A luggage cart's frame stands on four pins, about which its wheel levers swing. This block holds one pin between the cart's floor plate and deck plate. Datum: centre of the block's foot; x along the pin, z up.

- The deck plate's underside is at z = 102, with a hole for one M5 countersunk screw at x = 0. The floor plate has M5 clearance holes at x = ±10.
- The pin's axis is at z = 82. It runs in two flanged bushes, 12 bore and 18 outside, with 9 mm seated and a flange 24 × 3. Their flange faces are 36 apart, in a fork 36.5 wide that closes 17 mm from the axis.
- A frame plate beside the block has M5 threads at x = 10, z = 24 and 36.
- Load at the pin: 1.2 kN vertical, 280 N fore and aft.
- The fork swings 3.8° each way. Dry, indoors.
- One design for all four corners; 240 a year.

The bushes must share one axis, so both sit in a single 18 mm bore, reamed right through in one pass. Everything else follows from that bore. The flanges fix the block's length along the pin at 36 − 2 × 3 = 30 mm. It is 25 mm deep, just enough to back the 24 mm flanges, and leaves 4.5 mm to the fork's closed end.

Beside the bore 3.5 mm of wall remains on each side. Over 30 mm of length that is 210 mm², and 1.2 kN gives 6 MPa, so 6061-T6 bar is ample. It is sawn, and foot and head are faced to the 102 mm between the plates.

Two threads in the foot and one in the head take the plates' screws. The head's thread opens into the bore, but between the bushes, which leave 12 mm free. Two 5.5 mm cross holes go right through, so the same block, turned round, bolts to a frame plate on either side.

The model, in FreeCAD:

```python
"""Pivot block. Stands between the plates. Both bushes of a pin sit in its one reamed bore."""

import FreeCAD as App
import Part
from FreeCAD import Vector

FLOOR_Z = 24  # underside of the floor plate
PLATE_T = 4  # floor plate and deck plate
BAY_H = 102  # room between them
BAY_Z = FLOOR_Z + PLATE_T
CLEAR = {3: 3.4, 4: 4.5, 5: 5.5, 6: 6.6, 8: 9}
LEAD_IN = 0.5
TAP_DEPTH = 14  # blind threads in the foot; the head's thread ends at the bore, 11 deep
RAIL_END_ZS = (52, 64)
PIVOT_BLOCK, PIVOT_SCREW_X = (30, 25), 10  # length along the pin and depth; distance of the foot's threads and the cross holes from the middle
CASTOR_H = 100
CARRIER_T = 20
PIVOT_Z = CASTOR_H + CARRIER_T / 2
BUSH_D = 18
UP, DOWN = Vector(0, 0, 1), Vector(0, 0, -1)
SIDES = (1, -1)

length, depth = PIVOT_BLOCK
block = Part.makeBox(length, depth, BAY_H, Vector(-length / 2, -depth / 2, 0))

bore_z = PIVOT_Z - BAY_Z
block = block.cut(Part.makeCylinder(BUSH_D / 2, length + 2, Vector(-length / 2 - 1, 0, bore_z), Vector(1, 0, 0)))  # H7
for s in SIDES:
    block = block.cut(Part.makeCone(BUSH_D / 2 + LEAD_IN, BUSH_D / 2 - LEAD_IN, 2 * LEAD_IN,
                                    Vector(s * length / 2, 0, bore_z), Vector(-s, 0, 0)))

holes = [Part.makeCylinder(5 / 2, TAP_DEPTH + 3, Vector(0, 0, BAY_H), DOWN)]  # M5
holes += [Part.makeCylinder(5 / 2, TAP_DEPTH + 3, Vector(s * PIVOT_SCREW_X, 0, 0), UP) for s in SIDES]
holes += [Part.makeCylinder(CLEAR[5] / 2, depth + 2, Vector(PIVOT_SCREW_X, -depth / 2 - 1, z - BAY_Z), Vector(0, 1, 0))
          for z in RAIL_END_ZS]
for hole in holes:
    block = block.cut(hole)

result = block.removeSplitter()
Part.show(result)
```
